- Keeps a gantry's box beam in shape where a column's arm holds it.
- The beam is a welded tube, 200 wide and 300 high outside, with 10 mm walls: nominally 180 x 280 inside.
- The inside may be 3 mm under size. Its corners may have a radius of up to 15, and a weld bead up to 10 wide and 4 high runs along the middle of the top wall.
- The front wall carries the guide rails and needs the firmest support. The arm's pad sits on the back wall, from 350 to 1,050 mm from the tube's end.
- It is put in and fixed by hand through that open end.
- The arm feeds a steady twisting moment of up to 2.7 kN m into the tube, and about 9.5 kN m for an instant when a ram hits its lower stop.
- Yearly need: 24.

A rib cut to the nominal inside would jam in a tight tube, so this one is 176 x 276. It stands on the tube's floor and against the rail wall, and the 4 mm of play falls at the back and the top, where the weld bridges it. Corners of R20 clear the tube's own radii, and a notch of R10 clears the seam.

It is 10 mm S235, laser-cut, with a 90 x 160 window. The narrowest leg beside the window is 41 mm. The steady moment makes a shear flow of 2.7 x 10⁶ / (2 x 190 x 290) = 24.5 N/mm, or about 2.2 kN in each upright leg. Over half the window's height, 80 mm, that bends the leg to about 63 MPa. A ram stop brings about 220 MPa for an instant, still below the yield of 235 MPa.

The rib has no machined face, because nothing locates on it.

CAD program (CadQuery, mm):

```python
"""Rib."""

import cadquery as cq

BEAM_H = 300
BEAM_D = 200
BEAM_WALL = 10
RIB_T = 10
RIB_WINDOW = (90, 160)
RIB_PLAY, RIB_R, SEAM_NOTCH_R = 4, 20, 10  # room for the tube's tolerance, its inside corners and its seam
BASE_R = 25

rib = (
    cq.Workplane("XY")
    .center(-RIB_PLAY / 2, -RIB_PLAY / 2)  # it stands on the tube's floor, against the wall that carries the rails
    .rect(BEAM_D - 2 * BEAM_WALL - RIB_PLAY, BEAM_H - 2 * BEAM_WALL - RIB_PLAY)
    .extrude(RIB_T)
    .edges("|Z")
    .fillet(RIB_R)
)
seam_notch = (
    cq.Workplane("XY")
    .center(0, BEAM_H / 2 - BEAM_WALL)
    .circle(SEAM_NOTCH_R)
    .extrude(RIB_T)
)
window = cq.Workplane("XY").rect(*RIB_WINDOW).extrude(RIB_T).edges("|Z").fillet(BASE_R)

result = rib.cut(seam_notch).cut(window)
```
